Inside a clear dome, a small camera and its lamp tilt between two fork arms. This part carries both.

Datum: where tilt axis and line of sight cross; forward is positive.
- Fork arms 23 mm apart; their bearings' inner faces lie 10.7 mm from the centre. Two 4.98 mm pivots reach in to 7.2 mm. The driven one has a flat 2 mm from its axis.
- Camera: 13.95 mm in diameter, 18.5 mm long, rear at -7.5 mm, put in from the front. Its flat rear lead must leave sideways, ahead of the arms' 7 mm tip radius.
- Lamp board: 40 mm disc, back at 11.4 mm, two M2 screws 9.3 mm either side.
- Stop pins: 2.5 mm, at -12.5 mm and ±6.1 mm to the side, reaching in to 8.5 mm from the centre plane. Tilt must end at 95° each way.
- Everything inside a 24 mm radius.
- Torque 0.12 N m; heat 2.6 W. Dry gas, no glare.
- 200 a year.

Camera and lamp need a path for their heat, so the holder is 6061, turned and then milled, and anodised black against glare.

The 23 mm body has a 14 mm bore with a 1 mm ledge behind the camera; an M3 set screw holds it. Flats at 10.2 mm let the body pass between the arms. Small bosses at 10.6 mm leave 0.1 mm to each bearing, so only the inner rings can touch. Each pivot sits 3.4 mm deep, and an M2 screw on the flat drives the holder.

In front, the flats leave two wings, 38 mm across and 3 mm thick. They back the lamp board, and their rear faces at 8.4 mm meet the stop pins at 95°. The load there is 0.12 N m / 12 mm = 10 N.

A 4 mm channel beside the camera takes the lead, folded forward. It leaves through a notch 2.2 mm deep under the lamp board, clear of the arms.

CAD program (FreeCAD, mm):

```python
"""Camera holder."""

import math
import FreeCAD as App
import Part
from FreeCAD import Vector

PITCH = {1.6: 0.35, 2: 0.4, 2.5: 0.45, 3: 0.5, 4: 0.7, 5: 0.8}  # ISO metric coarse
LED_TAP = 4.2
BLOCK = 60
TILT_BEARING = (5, 10, 4)
HOLDER_D, HOLDER_REAR, HOLDER_FLAT, HOLDER_BOSS, HOLDER_FLANGE = 23, -9, 10.2, (6.5, 10.6), (38, 8.4)
CAMERA_D = 14
CAMERA_REAR = -7.5
CAMERA_SCREW = -2
LED_SCREW_X = 9.3
SHAFT_SCREW = 8.5
SPOT_FACE = (3, 6)
REAR_BORE, LEAD_WAY, LEAD_WAY_D, LEAD_NOTCH = 12, (5, 5), 4, 2.2  # the channel beside the camera, and the depth of its way out under the LED ring
LED_AT = 11.4
X, Y, Z = Vector(1, 0, 0), Vector(0, 1, 0), Vector(0, 0, 1)


def bevelled(points):
    """(diameter, z) points of a turned outline; a third number chamfers that corner."""
    out = []
    for k, (d, z, *size) in enumerate(points):
        if not size:
            out.append((d, z))
            continue
        for other in (points[k - 1], points[(k + 1) % len(points)]):
            dr, dz = (other[0] - d) / 2, other[1] - z
            step = size[0] / math.hypot(dr, dz)
            out.append((d + 2 * dr * step, z + dz * step))
    return out


def half_section(points):
    corners = [Vector(d / 2, 0, z) for d, z in bevelled(points)]
    return Part.Face(Part.makePolygon(corners + corners[:1]))


def hole(part, at, normal, d, depth, mouth=0):
    part = part.cut(Part.makeCylinder(d / 2, depth, at, -normal))
    if mouth:
        part = part.cut(Part.makeCone(d / 2 + mouth, d / 2, mouth, at, -normal))
    return part


def pilot_depth(size, depth):
    return depth + 1.6 * PITCH[size]


def blind_thread(part, at, normal, size, depth):
    part = hole(part, at, normal, size, depth)
    return hole(part, at, normal, size - PITCH[size], pilot_depth(size, depth))


HOLDER_OUTLINE = [(REAR_BORE, HOLDER_REAR), (HOLDER_D, HOLDER_REAR, 2), (HOLDER_D, HOLDER_FLANGE[1]), (HOLDER_FLANGE[0], HOLDER_FLANGE[1]), (HOLDER_FLANGE[0], LED_AT),
                  (CAMERA_D, LED_AT, 0.3), (CAMERA_D, CAMERA_REAR), (REAR_BORE, CAMERA_REAR)]
LED_SCREWS = [(-LED_SCREW_X, 0), (LED_SCREW_X, 0)]

holder = half_section(HOLDER_OUTLINE).revolve(Vector(0, 0, 0), Z, 360)
# Turn the seam of the bore into the lead's channel, which removes it
holder.rotate(Vector(0, 0, 0), Z, math.degrees(math.atan2(LEAD_WAY[1], LEAD_WAY[0])))

for s in (-1, 1):
    near = HOLDER_FLAT if s > 0 else -HOLDER_FLAT - BLOCK
    cheek = Part.makeBox(BLOCK, BLOCK, BLOCK, Vector(-BLOCK / 2, near, -BLOCK / 2))
    boss = Part.makeCylinder(HOLDER_BOSS[0] / 2, HOLDER_BOSS[1] - HOLDER_FLAT, Y * (s * HOLDER_FLAT), Y * s)
    holder = holder.cut(cheek.cut(boss))
    holder = hole(holder, Y * (s * HOLDER_BOSS[1]), Y * s, TILT_BEARING[0], HOLDER_FLAT, 0.3)

for x, y in LED_SCREWS:
    holder = blind_thread(holder, Vector(x, y, LED_AT), Z, 2, LED_TAP)

holder = hole(holder, Vector(HOLDER_D / 2, 0, CAMERA_SCREW), X, 3, HOLDER_D / 2)

set_screw = Vector(HOLDER_D / 2, -SHAFT_SCREW, 0)  # set screw on the tilt shaft's flat
holder = hole(holder, set_screw, X, SPOT_FACE[0], HOLDER_D / 2 - SPOT_FACE[1])
holder = hole(holder, set_screw, X, 2, HOLDER_D / 2)

# The camera goes in with its rear lead folded forward in this channel; the lead comes out ahead of the fork's tip
holder = hole(holder, Vector(LEAD_WAY[0], LEAD_WAY[1], LED_AT), Z, LEAD_WAY_D, LED_AT - HOLDER_REAR)
holder = holder.cut(Part.makeBox(LEAD_WAY_D, HOLDER_FLAT, LEAD_NOTCH,
                                 Vector(LEAD_WAY[0] - LEAD_WAY_D / 2, LEAD_WAY[1], LED_AT - LEAD_NOTCH)))

result = holder.removeSplitter()
Part.show(result)
```
